- One of the star of levers with which the operator feeds a drill by hand.
- Datum: the step inside the hub's socket, 30 from the hub's axis; z runs out along the lever, 10 degrees off square to that axis.
- Socket: reamed to 14 from z = 0 to 10, where it opens; below z = 0 it is tapped M12, 19 deep.
- Outer end: a ball knob of 40 with a thread M10, 18 deep, and a flat face 21 across. Its middle lies 17 beyond that face.
- Hand force: up to 300 N, square to the lever, at the ball's middle.
- This pull must give at least 55 N m at the hub.
- Sweaty hands, coolant and chips.
- 3 per machine, 120 a year.

For 55 N m from 300 N the ball must stand at least 183 mm from the hub's axis. A shank of 171 mm puts it at (30 + 171 + 17) x cos 10° = 215 mm, which gives 64 N m.

The shank is 14 mm bright C45 bar, used at its drawn size, so only the ends are turned: M12 inside and M10 outside, each 15 long with a relief groove. Chrome plating keeps rust off where hands rub.

The first 10 mm of the full shank sit in the reamed socket. There the pull bends it with 300 x 178 = 53 N m, or 198 MPa, below the 340 MPa at which normalised C45 yields. If the thread took the bending, its 9 mm relief would see nearly 790 MPa and the lever would bend. The thread only holds the lever in. At the other end the ball's flat face rests on the shank's shoulder.

CAD program (build123d, mm):

```python
"""Feed lever."""

import math
from build123d import *

CUT = Mode.SUBTRACT
PITCH = {4: 0.7, 5: 0.8, 6: 1, 8: 1.25, 10: 1.5, 12: 1.75, 16: 2, 20: 2.5}
LEVER_D = 14
LEVER_L = 171


def turned(*profile, mode=Mode.ADD):
    """A closed profile of (diameter, z), revolved about z."""
    with BuildSketch(Plane.XZ) as section:
        Polygon(*[(d / 2, z) for d, z in profile], align=None)
    revolve(section.sketch, Axis.Z, mode=mode)


def stepped(start, *steps, hole=0, lead=0.5):
    """A shaft from z = start through steps of (diameter, to z), with a lead-in at both ends, of its hole too."""
    profile, z = [], start
    for d, to in steps:
        profile += [(d, z), (d, to)]
        z = to
    first, last = steps[0][0], steps[-1][0]
    inside = [(hole + 2 * lead, z), (hole, z - lead), (hole, start + lead), (hole + 2 * lead, start)] if hole else [(0, z), (0, start)]
    turned((first - 2 * lead, start), (first, start + lead), *profile[1:-1], (last, z - lead), (last - 2 * lead, z), *inside)


def groove(ds, zs):
    """A turned groove or recess between two diameters."""
    turned((ds[0], zs[0]), (ds[1], zs[0]), (ds[1], zs[1]), (ds[0], zs[1]), mode=CUT)


def thread_relief(d, pitch, z, way):
    """The groove in which an outside thread ends, before a shoulder at z."""
    groove((math.floor(2 * d - 3 * pitch) / 2, d + 0.5), (z, z + way * math.ceil(2 * pitch)))


LEVER_THREAD_L = 15

with BuildPart() as lever:
    stepped(-LEVER_THREAD_L, (12, 0), (LEVER_D, LEVER_L), (10, LEVER_L + LEVER_THREAD_L), lead=1)
    thread_relief(12, PITCH[12], 0, -1)
    thread_relief(10, PITCH[10], LEVER_L, 1)

result = lever.part
```
